A prosthetic thumb tilts on this bracket, which itself swings on the palm. From the tilt axis, x runs along the thumb and y toward the palm. The thumb's fork, 16.2 mm inside, turns there on two M3 shoulder screws. A wishbone, 9.8 mm inside, pushes back on a 2.5 mm pin at (−1.5, −9.5) with up to 450 N.

The 4 mm swing shaft runs along x, tilted 3 degrees, 20 mm toward the palm and 9.5 mm below. Along it the bracket has x = −4.9 to 4.5, including 0.1 mm of play. About it, with angles from y upward, a fixed 2.5 mm pin at 7.5 mm radius, 35 degrees, limits the swing to 68 degrees, all of it toward negative angles. Two 4 mm balls with 3.9 mm springs act rearward at 9 and 13.7 mm radius, −12 degrees, and must stay in before assembly. A 3 × 3 mm magnet sits at 12 mm, −32 degrees. A front cover on two M2 screws closes these in. 800 a year, under a glove.

Two axes nearly at right angles, an arm between them and a tail for the balls make a shape that would waste most of a milled block. It is investment cast in A356, tempered T6, and only its working faces, stop groove and holes are machined.

The pivot block is 15.6 mm high, for the 16.2 mm fork. A tongue 9.3 mm wide fits inside the wishbone and grips its pin: 450 N over 2.5 × 9.3 mm is 19 MPa.

The swing boss is 9.3 mm long, which leaves the 0.1 mm of play. A curved groove, 3 mm wide, rides over the fixed pin, and its ends are the stops.

The balls and springs go in from the front, in 4.1 mm bores that narrow to 3.8 mm for the last 0.3 mm, and that lip holds the balls. The magnet's seat and the M2 threads open on the same face, so one cover shuts everything. The butt has a round rib between two lobes.

The model, in FreeCAD:

```python
"""Thumb bracket."""

import math
import FreeCAD as App
import Part
from FreeCAD import Vector

DRAFT = 1
PRESS = 0.02  # interference of press fits, and play of the swing bore on its shaft
END_PLAY = 0.1
SLOT_PIN = 2.5
WRIST_Z = 28
WRIST_TILT = 4
DETENT_BORE = 4.1
SWING_AT, SWING_RANGE, SWING_SHAFT = (-19, 18.5), 68, 4  # opposed, the pad stands between index and middle finger
SWING_GAP = (8.6, 20.5)
SWING_BOSS_R, SWING_STOP_R, SWING_STOP_ANGLE, SWING_GROOVE = 8.3, 7.5, 35, 3
DETENT_RADII = (9, 13.7)
TAIL_ANGLE = -12
TAIL_R = 3.3
DETENT_PLATE = 1
DETENT_MOUTH, DETENT_LIP = 3.8, 0.3  # balls and springs go in from the front, and this lip keeps them in the bracket
SPRING_COVER_T = 1.5
TAIL_SCREWS = [(11.7, 1), (4.4, -3.8)]
TAIL_SCREW_R = 3
SUNK_SCREW_D = 2
SUNK_THREAD = 5.5
MAGNET_R = 12
MAGNET_ANGLE = -32
MAGNET_SEAT = (3.1, 3.1)
THUMB_AT = (14, -39, 28)
THUMB_RISE = 3
BLOCK_HALF = 7.8
PIVOT_THREAD = 3
WISH_ROOT = (-1.5, -9.5)
WISH_FORK = 4.9
TONGUE_HALF = WISH_FORK - 0.25
TONGUE_NOTCH = (1.6, 2.6)
TONGUE_NUB = 2.8
BUTT_FRONT, BUTT_Y, RIB_BACK, RIB_HALF, LOBE_BACK, LOBE_SWEEP = -4.8, (-12.3, 9), -10.8, 3.2, -8.7, 6  # the butt has a round rib between two lobes
XY = App.Placement()
ALONG_X = App.Placement(Vector(0, 0, 0), App.Rotation(Vector(1, 1, 1), 120))  # x along Y, y along Z, normal along X
WRIST = App.Placement(Vector(0, 0, WRIST_Z), App.Rotation(Vector(0, 1, 0), -WRIST_TILT))
SWING = WRIST * App.Placement(Vector(0, *SWING_AT), App.Rotation()) * ALONG_X
THUMB = WRIST * App.Placement(Vector(*THUMB_AT), App.Rotation(Vector(0, 1, 0), -THUMB_RISE))


def polar(r, angle):
    return r * math.cos(math.radians(angle)), r * math.sin(math.radians(angle))


def bearing_of(a, b):
    return math.degrees(math.atan2(b[1] - a[1], b[0] - a[0]))


def outline(corners):
    """A face like a belt drawn anticlockwise round sharp corners (x, y) and rounds (x, y, radius; negative for a hollow)."""
    rounds = [(Vector(c[0], c[1], 0), c[2] if len(c) > 2 else 0) for c in corners]
    normals = [bearing_of(a, b) - math.degrees(math.acos((r - s) / (b - a).Length)) for (a, r), (b, s) in zip(rounds, rounds[1:] + rounds[:1])]
    spots = []
    for (centre, r), before, after in zip(rounds, normals[-1:] + normals, normals):
        if r:
            sweep = (after - before) % math.copysign(360, r)
            spots.append([centre + Vector(*polar(r, before + sweep * k / 2), 0) for k in range(3)])
        else:
            spots.append([centre])
    edges = []
    for here, following in zip(spots, spots[1:] + spots[:1]):
        if len(here) == 3:
            edges.append(Part.Arc(*here).toShape())
        edges.append(Part.LineSegment(here[-1], following[0]).toShape())
    return Part.Face(Part.Wire(edges))


def prism(face, start, end, at=XY):
    solid = face.extrude(Vector(0, 0, end - start))
    solid.Placement = at * App.Placement(Vector(0, 0, start), App.Rotation())
    return solid


def peg(centre, d, start, end, draft=0.0, at=XY):
    """A round pin of diameter d at start, which narrows by draft toward end."""
    length = abs(end - start)
    base = at.multVec(Vector(*centre, start))
    direction = at.Rotation.multVec(Vector(0, 0, end - start))
    if draft:
        return Part.makeCone(d / 2, d / 2 - length * math.tan(math.radians(draft)), length, base, direction)
    return Part.makeCylinder(d / 2, length, base, direction)


def drilled(centre, d, start, end, at=XY):
    """A blind hole with the drill's point beyond end."""
    base = at.multVec(Vector(*centre, end))
    direction = at.Rotation.multVec(Vector(0, 0, end - start))
    return peg(centre, d, start, end, at=at).fuse(Part.makeCone(d / 2, 0, 0.3 * d, base, direction))


def oblong(x0, x1, y0, y1, r=0):
    return [(x0 + r, y0 + r, r), (x1 - r, y0 + r, r), (x1 - r, y1 - r, r), (x0 + r, y1 - r, r)]


SWING_IN_THUMB = THUMB.inverse() * SWING
BOSS_ENDS = (SWING_GAP[0] + DETENT_PLATE + END_PLAY, SWING_GAP[1] - SPRING_COVER_T)


def groove_ends(r, start, sweep, width, pin):
    """The angles of the end centres of a groove in which a pin travels through sweep."""
    spare = math.degrees((width - pin) / 2 / r)
    return start + spare, start + sweep - spare


def arc_groove(r, ends, width, z0, z1, at=XY):
    first, last = ends
    middle = (first + last) / 2
    outer = [Vector(*polar(r + width / 2, a), 0) for a in (first, middle, last)]
    inner = [Vector(*polar(r - width / 2, a), 0) for a in (last, middle, first)]
    last_tip = Vector(*polar(r, last), 0) + Vector(*polar(width / 2, last + 90), 0)
    first_tip = Vector(*polar(r, first), 0) + Vector(*polar(width / 2, first - 90), 0)
    arcs = [
        Part.Arc(*outer),
        Part.Arc(outer[-1], last_tip, inner[0]),
        Part.Arc(*inner),
        Part.Arc(inner[-1], first_tip, outer[0]),
    ]
    return prism(Part.Face(Part.Wire([a.toShape() for a in arcs])), z0, z1, at)


SWING_GROOVE_ENDS = groove_ends(SWING_STOP_R, SWING_STOP_ANGLE, SWING_RANGE, SWING_GROOVE, SLOT_PIN)
TAIL_ROUNDS = [(0, 0, 5), (*polar(MAGNET_R, MAGNET_ANGLE), 2.6), (*polar(DETENT_RADII[1], TAIL_ANGLE), TAIL_R), (*TAIL_SCREWS[0], TAIL_SCREW_R)]
BOSS_ROUNDS = [*TAIL_ROUNDS, (*polar(10.4, 33), -2), (0, 0, SWING_BOSS_R), (*polar(9.4, 91), -1), (*polar(10, 104), 1)]


def butt(back, sweep, half, corner, edge):
    lobe = prism(outline(oblong(*BUTT_Y, -half, half, corner)), BUTT_FRONT + back, BUTT_FRONT, ALONG_X)
    keep = Part.makeBox(20, 60, 40, Vector(0, -30, -20))
    keep.Placement = App.Placement(Vector(back, BUTT_Y[0], 0), App.Rotation(Vector(0, 0, 1), sweep))
    lobe = lobe.common(keep).Solids[0]
    back_face = min(lobe.Faces, key=lambda f: f.CenterOfMass.x)
    return lobe.makeFillet(edge, back_face.Edges)


def thumb_bracket_casting():
    """The bracket before machining."""
    boss = [(*tuple(SWING_IN_THUMB.multVec(Vector(x, y, sum(BOSS_ENDS) / 2)))[1:], r) for x, y, r in BOSS_ROUNDS]
    arm = prism(outline([(2, -BLOCK_HALF), (8, -BLOCK_HALF - 4, -4), *boss, (5.5, BLOCK_HALF - 6, 6), (2, BLOCK_HALF)]), -12, 12, ALONG_X)
    casting = butt(LOBE_BACK, LOBE_SWEEP, BLOCK_HALF, 4.5, 4)
    casting = casting.fuse(butt(RIB_BACK, 0, RIB_HALF, 3, 2))
    casting = casting.fuse(prism(outline(oblong(-2, 9, -BLOCK_HALF, BLOCK_HALF, 4.5)), -5, -2.5, ALONG_X))
    casting = casting.fuse(prism(outline([(-5, -6), (0, -2, 4), (4, 6), (-5, 6)]), -BLOCK_HALF, BLOCK_HALF))  # pivot block
    casting = casting.fuse(prism(outline([(-5, -12.3), (2.3, -10.8, 1.5), (3.8, 0), (-5, 0)]), -TONGUE_HALF, TONGUE_HALF))  # tongue for the wishbone
    casting = casting.removeSplitter()
    casting = casting.cut(prism(outline(oblong(-14, -8, -TONGUE_NOTCH[1], TONGUE_NOTCH[1], 0.8)), TONGUE_NOTCH[0], 5, ALONG_X))
    casting = casting.fuse(peg((-10.6, 0), TONGUE_NUB, TONGUE_NOTCH[0], 3.4, DRAFT, ALONG_X))
    casting = casting.fuse(arm.common(prism(outline(oblong(-50, 50, -50, 50)), *BOSS_ENDS, SWING_IN_THUMB)))
    return casting.removeSplitter()


at, (rear, front) = SWING_IN_THUMB, SWING_GAP
tools = [
    peg((0, 0), PIVOT_THREAD, -30, 30),
    peg(WISH_ROOT, SLOT_PIN - PRESS, -30, 30),
    peg((0, 0), SWING_SHAFT + PRESS, rear, front, at=at),
    arc_groove(SWING_STOP_R, SWING_GROOVE_ENDS, SWING_GROOVE, rear, front, at),
]
for d, start in ((DETENT_MOUTH, rear), (DETENT_BORE, BOSS_ENDS[0] + DETENT_LIP)):
    tools += [peg(polar(r, TAIL_ANGLE), d, start, front, at=at) for r in DETENT_RADII]
for s in TAIL_SCREWS:
    tools.append(peg(s, SUNK_SCREW_D, front, BOSS_ENDS[1] - SUNK_THREAD, at=at))
    tools.append(drilled(s, 1.6, front, BOSS_ENDS[1] - SUNK_THREAD - 1, at))
tools.append(drilled(polar(MAGNET_R, MAGNET_ANGLE), MAGNET_SEAT[0], front, BOSS_ENDS[1] - MAGNET_SEAT[1], at))

bracket = thumb_bracket_casting()
for tool in tools:
    bracket = bracket.cut(tool)

result = bracket
Part.show(result)
```
